- Keeps a lithium pouch cell in a toy's chest, pressed against a foam pad. One per toy, 200,000 a year.
- Cell: 37 long, 30 wide, 6 thick, 12.5 g, with a soft foil skin. The strap crosses it along its length.
- Two bosses, 4.1 across, stand 42 apart beyond the cell's ends, their faces level with the cell's open face. Each takes a 2 mm tapping screw.
- Wires hang from 2.8 mm behind the cell's open face.
- The toy is dropped from 0.85 m. With about 4 mm of springy give the shock averages some 210 g and peaks at twice that, 425 g, or 52 N from the cell.
- It comes off to change the cell.

Bosses and cell are level, so a flat bar does the job: nothing to bend, and no step to press into the foil. I mould it in ABS, gated on its long edge, above the rounding described below, where the trace touches nothing.

The wires allow 2.8 mm, and the strap is 2.5 mm thick. The shock sets the section. With 52 N spread over 37 mm of a 42 mm span the moment is 52 x (42/4 - 37/8) = 306 N mm. A section of 9 x 2 mm would bear 306 / 6 = 51 MPa, and ABS yields near 40, so 2 mm is too weak. At 2.5 mm, with the edges rounded as below, it bears 306 / 9.2 = 33 MPa, and 0.3 mm is left to the wires. The 9 mm, 8 of them flat, also spreads the load over the soft cell.

It is 47 mm long, which leaves 2.5 mm beyond each hole's centre. The holes are 2.3 mm, free on the screws. The corners are rounded 2 mm so that they don't catch the foil or the wires. The long edges lie across the foil. If they were sharp on that side, the mould would part just there, and flash or the gate's trace could cut the cell's skin. So the whole outline has a radius of 0.5 mm on the cell's side, and the parting line and the gate lie above it, 0.5 mm or more off the foil.

The part in FreeCAD (millimetres):

```python
"""Cell strap."""

import math

import FreeCAD as App
import Part
from FreeCAD import Vector

PLAY = 0.1
SHANK_D = 2.2
STRAP_SCREW, STRAP_L, STRAP_W, STRAP_T, STRAP_EDGE_R = (21, 68.5), 47, 9, 2.5, 0.5
UP = Vector(0, 0, 1)


def pair(place):
    return [place, (-place[0], place[1])]


def outline(u0, u1, v0, v1, z, radius):
    """A rectangle with round corners, at height z."""
    a0, a1, b0, b1 = u0 + radius, u1 - radius, v0 + radius, v1 - radius
    return Part.Wire([
        Part.makeLine(Vector(a0, v0, z), Vector(a1, v0, z)),
        Part.makeCircle(radius, Vector(a1, b0, z), UP, 270, 360),
        Part.makeLine(Vector(u1, b0, z), Vector(u1, b1, z)),
        Part.makeCircle(radius, Vector(a1, b1, z), UP, 0, 90),
        Part.makeLine(Vector(a1, v1, z), Vector(a0, v1, z)),
        Part.makeCircle(radius, Vector(a0, b1, z), UP, 90, 180),
        Part.makeLine(Vector(u0, b1, z), Vector(u0, b0, z)),
        Part.makeCircle(radius, Vector(a0, b0, z), UP, 180, 270),
    ])


def block(u0, u1, v0, v1, start, end, angle, radius):
    """It has its size at start, and grows by the draft angle; a negative angle narrows it."""
    grow = (end - start) * math.tan(math.radians(angle))
    return Part.makeLoft([
        outline(u0, u1, v0, v1, start, radius),
        outline(u0 - grow, u1 + grow, v0 - grow, v1 + grow, end, radius + grow),
    ], True, True)


def make_cell_strap():
    """It holds the cell against its pad, and lies on it with z = 0."""
    strap = block(-STRAP_L / 2, STRAP_L / 2, -STRAP_W / 2, STRAP_W / 2, 0, STRAP_T, -1, 2)
    strap = strap.makeFillet(STRAP_EDGE_R, [e for e in strap.Edges if e.CenterOfMass.z < 0.01])  # spares the cell's foil; the mould parts at its upper end
    for x, y in pair((STRAP_SCREW[0], 0)):
        strap = strap.cut(Part.makeCylinder((SHANK_D + PLAY) / 2, STRAP_T + 2, Vector(x, y, -1)))
    return strap


result = make_cell_strap()
Part.show(result)
```
